Two of these carry a connection plate above the elbow motor of a robot arm, one on each side; 1,000 a year.

Datum is the motor's axis and the arm's rim; x runs toward the rear. The rim has M4 threads at x −18 and −4, 47.5 mm to each side. The plate's underside lies 109 mm up, with M3 screws at the same x, 27 mm to each side. The motor is 60 mm square and 68 high. A cover's inside stands 54.5 mm from the axis at the rim, and the flat on the rim starts at x −27.

One bracket also carries a 46 x 30 mm board above the motor, on two spacers 20 mm apart; the other carries an M4 earth stud. Cables pull sideways on the plate with an assumed 20 N. The plate may move 0.6 mm before it touches the cover.

The threads lie outside the motor and the plate's screws further in, so a Z of sheet joins them: foot outward, web upright, top inward. I cut it by laser from 2 mm DC01 and make two square bends with 2 mm inner radius. Zinc plating keeps the earth's contact bare.

The strip is 26 mm wide. Its web stands 36 mm from the axis, 6 mm clear of the motor, and the foot ends at 53, inside the cover. Each bracket takes 10 N; as a free post it would see 10 × 109 / 17.3 = 63 MPa. With the plate holding both tops square, the webs sway about 0.3 mm; what foot and top add to that is to be tested.

Both brackets get every hole, so one part serves both sides, turned round. The foot has two 4.5 mm holes, the top two for press-in M3 nuts. The web has spacer holes 77 and 97 mm up, which put the board above the motor, and one for the earth stud.

The model, in CadQuery:

```python
"""Cable bracket. A Z of sheet; two of them carry the connection plate over the elbow motor.

The origin is on the rim, at the web's inner face and the middle of the strip's width:
x -11 and 36 mm out from the motor's axis. y points outward."""

import cadquery as cq
from cadquery.selectors import NearestToPointSelector

BAND_H = 46
COVER_H = 112
CLEAR = {3: 3.4, 4: 4.5, 5: 5.5, 6: 6.6, 8: 9}


def both_sides(*points):
    return [(x, side * y) for x, y in points for side in (-1, 1)]


USER_PLATE_Z = COVER_H + BAND_H - 3
LEG_X, LEG_Y, LEG_IN, LEG_OUT, LEG_T = (-24, 2), 36, 22, 53, 2
LEG_SCREWS, USER_SCREWS = both_sides((-18, 47.5), (-4, 47.5)), both_sides((-18, 27), (-4, 27))
BRAKE_BOARD_Z = 87
BRAKE_BOARD_HOLES = both_sides((0, 10))
LEG_EARTH = (7, 87)
STANDOFF_D = 4.2
CLINCH_D = 4.2


def discs(on, d, at):
    return cq.Workplane(on).pushPoints(at).circle(d / 2).extrude(LEG_T)


def moved(points, by):
    return [(x + by[0], y + by[1]) for x, y in points]


LEG_H, LEG_MIDDLE = USER_PLATE_Z - BAND_H, sum(LEG_X) / 2
LEG_FOOT = cq.Plane.XY()
LEG_TOP = cq.Plane.XY(origin=(0, 0, LEG_H - LEG_T))
LEG_WEB = cq.Plane(origin=(0, LEG_T, 0), xDir=(1, 0, 0), normal=(0, -1, 0))  # on its outer face; z points into the arm

width = LEG_X[1] - LEG_X[0]
section = [
    (LEG_OUT - LEG_Y, 0),
    (0, 0),
    (0, LEG_H - LEG_T),
    (LEG_IN - LEG_Y, LEG_H - LEG_T),
    (LEG_IN - LEG_Y, LEG_H),
    (LEG_T, LEG_H),
    (LEG_T, LEG_T),
    (LEG_OUT - LEG_Y, LEG_T),
]

# square bends; the inner radius is the thickness
part = (
    cq.Workplane("YZ")
    .polyline(section)
    .close()
    .extrude(width / 2, both=True)
    .edges(NearestToPointSelector((0, LEG_T, LEG_T)) + NearestToPointSelector((0, 0, LEG_H - LEG_T)))
    .fillet(LEG_T)
    .edges(NearestToPointSelector((0, 0, 0)) + NearestToPointSelector((0, LEG_T, LEG_H)))
    .fillet(2 * LEG_T)
)

part = (
    part.cut(discs(LEG_FOOT, CLEAR[4], moved(LEG_SCREWS[1::2], (-LEG_MIDDLE, -LEG_Y))))
    .cut(discs(LEG_TOP, CLINCH_D, moved(USER_SCREWS[1::2], (-LEG_MIDDLE, -LEG_Y))))
    .cut(discs(LEG_WEB, STANDOFF_D, moved(BRAKE_BOARD_HOLES, (0, BRAKE_BOARD_Z))))
    .cut(discs(LEG_WEB, 4, [LEG_EARTH]))
)

result = part
```
